To tell a servo its angle, a small coupling must turn a potentiometer's shaft with the output gear, without lost motion, 95 degrees each way. The gear offers a round pocket 5.0 mm across and 2.2 mm deep, and in its floor two holes, 1.2 mm across and 1.6 deep, each 1.6 mm from the axis; the shaft is 3 mm across with two flats 1.6 mm apart, square to the line through the holes, and may slide 0.2 mm along its axis. Only the potentiometer's drag loads the coupling, and 100,000 are needed a year.

Any play here becomes an error of the servo's angle, so the coupling is slightly tight on both sides and must give a little. PA6 does that, and a tiny moulding costs little at this number.

The disc is 5.08 mm across and presses into the 5.0 mm pocket. Its slot is moulded 1.64 mm wide, wider than the 1.6 mm flats, because the press closes it: 5.08 - 1.64 = 3.44 mm of PA6 must fit into the 5.0 - 1.6 = 3.4 mm between pocket and flats. That is 0.04 mm of squeeze: snug, yet the shaft can still slide by its end play. A slot moulded 0.04 mm narrower than the flats, at 1.56 mm, would end with 0.12 mm of squeeze, and the shaft might bind instead of sliding. Round the shaft's curved sides there is 0.1 mm of room as moulded and still about 0.06 mm after the press, so only the flats locate it.

A round press fit could creep round, so two pegs lock the angle. They are oval: 1.24 mm in the direction of turning, tight in the 1.2 mm holes, and 0.9 mm radially, so that small errors in the holes' spacing do not matter. They are 1.2 mm long and never touch the bottom. They stand beside the flats, where the disc is thickest.

CAD program (CadQuery, mm):

```python
"""Potentiometer key."""

import cadquery as cq

RELIEF = 0.2
KEY_D, KEY_H, KEY_PRESS, KEY_GRIP = 5, 2.2, 0.08, 0.04  # tight in the gear, and on the potentiometer's flats
PEG_D = 1.2
PEG_W = 0.9
PEG_L = 1.2
PEG_Y = 1.6
POT_SHAFT_D = 3
POT_FLATS = 1.6


def flatted_shaft(height, play=0.0, grip=0.0):
    flats = cq.Workplane("XY").rect(2 * POT_SHAFT_D, POT_FLATS - grip).extrude(height)
    return cq.Workplane("XY").circle((POT_SHAFT_D + play) / 2).extrude(height).intersect(flats)


key = (
    cq.Workplane("XY")
    .circle((KEY_D + KEY_PRESS) / 2)
    .extrude(KEY_H)
    .edges("%CIRCLE")
    .chamfer(RELIEF)
    .cut(flatted_shaft(KEY_H, RELIEF, KEY_GRIP - KEY_PRESS))  # the press into the gear closes the slot
)

pegs = (
    cq.Workplane("XY", origin=(0, 0, KEY_H))
    .pushPoints([(0, -PEG_Y), (0, PEG_Y)])
    .ellipse((PEG_D + KEY_GRIP) / 2, PEG_W / 2)
    .extrude(PEG_L)
)

result = key.union(pegs).faces(">Z").edges().chamfer(RELIEF)
```
